Three fine screens calm the gas ahead of a flow sensor, and something has to keep them apart. Each screen is a disc 29.8 mm across and 0.5 mm thick, woven from 0.25 mm wire. They sit in a 30 mm bore, and the gas needs a clear 26 mm through the middle. One of your parts follows each screen, and a spring presses on the last one with 25 to 105 N.

The wake of one screen should fade before the next. All six pieces together must take 12.7 to 14.3 mm of the bore, to keep the spring within that force. They must slide out by hand for cleaning. The gas is dry air, nitrogen, oxygen, argon or CO2 at 0 to 50 °C. Quantity: 6,000 a year, three per meter.

A plain ring does this job. The outside is 29.8 mm, which leaves 0.1 mm a side in the bore, so it slides in and out by hand. The inside is 26 mm, level with the passage.

The length is 4 mm, or 16 wire diameters, for the wakes to fade. Three rings and three screens then take 13.5 mm, the middle of the 12.7 to 14.3 allowed.

The spring's 105 N on a face of 167 mm² is only 0.6 MPa on average, so strength decides nothing. Aluminium 6061-T6 suits dry gas and oxygen. The ring is turned, bored and parted from tube, which wastes little metal at a wall of 1.9 mm. Tumbling breaks the edges, so they don't scrape the bore. The rings are then washed free of oil and grit and bagged, because oil left on them can catch fire in oxygen. Both faces are alike, and it can't go in the wrong way round.

CAD program (build123d, mm):

```python
"""Spacer."""

from build123d import *

SCREEN_D = 29.8
SPACER_L, FLOW_D = 4, 26
STANDING = (Align.CENTER, Align.CENTER, Align.MIN)

with BuildPart() as spacer:
    Cylinder(SCREEN_D / 2, SPACER_L, align=STANDING)
    Hole(FLOW_D / 2)

result = spacer.part
```
